A linear module's load is bolted to this part, which sits on top of the moving carriage.

Heights are from the body's top, x along the travel from the middle.
- Carriage neck: 16.9 wide, 55 long, top at 9. It has M6 threads at x ±13, 10.6 deep, and a 4 mm dowel standing 4 proud in the middle.
- Belt clamps 16 wide stand beyond the neck, up to 8.5 high. Their tension screws lie along x and must be reached from outside with the plate on.
- Load pattern: six M6 threads, 12 deep, two rows 45 apart, 45 pitch, closed at the bottom.
- Loads: 650 N sideways or 845 N down, at any of the threads.
- End housings stand 10 high. The carriage's middle may come within 62.5 of them when its buffers are squeezed. The gap between them and this part can crush a finger; the host machine brings the guard over it.
- Top no higher than 30; width up to 75.
- It must come off with two screws. 400 a year.

The plate is milled from 6061-T6 and anodised, 120 x 66 x 17 mm. At 120 mm long it still clears a housing by 2.5 mm with the buffers squeezed.

A channel 17 mm wide and 7 mm deep runs the full length of the underside. It fits over the neck with 0.1 mm of play, clears the belt clamps and stays open at both ends, so a key reaches the tension screws. The dowel fixes the plate along the travel. The underside then hangs 2 mm above the body.

The thickness comes from the load threads. A 12 mm thread with its drill point needs about 14.5 mm, which leaves 2.5 mm closed below. Over the channel 10 mm remains. The neck lies under only 27.5 mm of each half of the plate's length. If no more than that carries 845 N at an outer thread, 14 mm outside the channel, the plate bends to about 26 MPa; 6061-T6 yields at about 240 MPa.

Two M6 screws sit in 11 mm counterbores, 6.5 mm deep, with 3.5 mm of metal under their heads.

The model, in build123d:

```python
"""Carriage plate. Centred on x and y, its underside on z = 0."""

import math
from build123d import *

LEAD_IN = 0.5  # chamfer of the top edges and the dowel hole's mouth
PITCH = {3: 0.5, 4: 0.7, 5: 0.8, 6: 1}  # metric coarse threads
CLEAR = {3: 3.4, 4: 4.5, 5: 5.5, 6: 6.6}  # ISO 273 clearance holes
DOWEL_D = 4
DOWEL_SLIP = 0.03
PLATE_L = 120
PLATE_W = 66
PLATE_T = 17
PLATE_R = 3
CHANNEL_W, CHANNEL_DEPTH = 17, 7
LOAD_PITCH, LOAD_THREAD, LOAD_DEPTH = 45, 6, 12  # threads for the load
PLATE_SCREW = 6
PLATE_SCREW_X = 13
PLATE_COUNTERBORE = 11
PLATE_COUNTERBORE_DEPTH = 6.5
PLATE_DOWEL_OUT = 4
SIDES = (-1, 1)
LOAD_HOLES = [(i * LOAD_PITCH, j * LOAD_PITCH / 2) for j in (-1, 1) for i in (-1, 0, 1)]
BASE = (Align.CENTER, Align.CENTER, Align.MIN)


def tap_drill(thread):
    return round(thread - PITCH[thread], 1)


def drilled_depth(thread, depth):
    """Full-diameter depth of the drilled hole under a thread of that depth."""
    return round(depth + 1.6 * PITCH[thread], 1)


def bore(at, along, d, depth, mouth=0.0, point=0):
    """Cuts a hole into the part being built: mouth is its lead-in, point the drill's angle if it ends in a cone."""
    with Locations(Plane(at, z_dir=along)):
        Cylinder(d / 2, depth, align=BASE, mode=Mode.SUBTRACT)
        if mouth:
            Cone(d / 2 + mouth, d / 2, mouth, align=BASE, mode=Mode.SUBTRACT)
        if point:
            with Locations((0, 0, depth)):
                Cone(d / 2, 0, d / 2 / math.tan(math.radians(point / 2)), align=BASE, mode=Mode.SUBTRACT)


def tapped(at, along, thread, depth, point=118):
    """Cuts a blind thread, with the drilled hole under it."""
    bore(at, along, tap_drill(thread), drilled_depth(thread, depth), point=point)
    bore(at, along, thread, depth)


def dowel_hole(at, along, d, depth):
    """Cuts a reamed hole for a dowel that goes in so far, with the drilled hole under it."""
    bore(at, along, DOWEL_D - 0.2, depth + 1.5, point=140)
    bore(at, along, d, depth + 0.5, mouth=LEAD_IN)


with BuildPart() as part:
    with BuildSketch():
        RectangleRounded(PLATE_L, PLATE_W, PLATE_R)
    extrude(amount=PLATE_T)
    chamfer(part.edges().group_by(Axis.Z)[-1], LEAD_IN)
    Box(PLATE_L, CHANNEL_W, CHANNEL_DEPTH, align=BASE, mode=Mode.SUBTRACT)
    for x, y in LOAD_HOLES:
        tapped((x, y, PLATE_T), (0, 0, -1), LOAD_THREAD, LOAD_DEPTH, point=140)
    for end in SIDES:
        bore((end * PLATE_SCREW_X, 0, PLATE_T), (0, 0, -1), CLEAR[PLATE_SCREW], PLATE_T)
        bore((end * PLATE_SCREW_X, 0, PLATE_T), (0, 0, -1), PLATE_COUNTERBORE, PLATE_COUNTERBORE_DEPTH)
    dowel_hole((0, 0, CHANNEL_DEPTH), (0, 0, 1), DOWEL_D + DOWEL_SLIP, PLATE_DOWEL_OUT + 0.5)

result = part.part
```
